In the spray hood of a painting robot, a long aluminium tray collects run-off paint between an upright duct wall and a thin front lip, whose inner face is 192.5 mm from that wall. This part crosses the tray 52.5 mm above its floor, ties the lip to the wall, and holds a 16 mm overflow hose, a 20 mm suction lance and a 20 mm level switch, each in a rubber grommet for a 25 mm hole with a 30 mm flange. All three rise close to the wall, in a 103 mm gap between two filter holders; the load is a few newtons, and 12 are needed a year.

With so little load, a flat strip welded at both ends will do. It is laser-cut from 1.5 mm 5052 aluminium, so it welds to the wall and the lip, and is 192.5 mm long to touch both.

The three lines have to rise between the filter holders, so I keep the strip inside that gap too: 84 mm wide, with 9.5 mm free on each side.

Three 25 mm holes in a row would need at least 90 mm for the grommets' flanges alone. I set them in a triangle instead. Two stand 20 mm from the wall and 44 mm apart, and the third is on the centre line, 50 mm from the wall. The nearest holes are then 37 mm apart between centres, which leaves 12 mm of metal between them and 7 mm between the flanges. Toward the wall and the long edges 7.5 mm remain.

The rest of the strip stays plain, so the tray can be reached on either side.

CAD program (OpenSCAD, mm):

```openscad
// Tray bridge. It ties the tray's lip to the duct wall, and holds the overflow hose, the suction lance and the level switch.
// The wall's face is at Y = 110, and the strip's top, 52.5 above the tray's floor, at Z = 0.

$fn = 96;

DEPTH = 620;
SHEET = 2;   // sheet thicknesses; the strip and the tray's lip have the second
THIN = 1.5;
SIDE = DEPTH / 2 - 2 * SHEET;
HOOD_FRONT = SIDE - 2;
PLENUM_Y = 110;
BRIDGE_W = 84;
BRIDGE_HOLES = [[-22, 130], [0, 160], [22, 130]];
HOSE_HOLE = 25;

// Round holes in a sketch.
module holes(d, places) {
    for (p = places)
        translate(p) circle(d = d);
}

// A rectangle in a sketch, from edge to edge.
module patch(x, y) {
    translate([x[0], y[0]]) square([x[1] - x[0], y[1] - y[0]]);
}

translate([0, 0, -THIN])
    linear_extrude(THIN)
        difference() {
            patch([-BRIDGE_W / 2, BRIDGE_W / 2], [PLENUM_Y, HOOD_FRONT - THIN]);
            holes(HOSE_HOLE, BRIDGE_HOLES);
        }
```
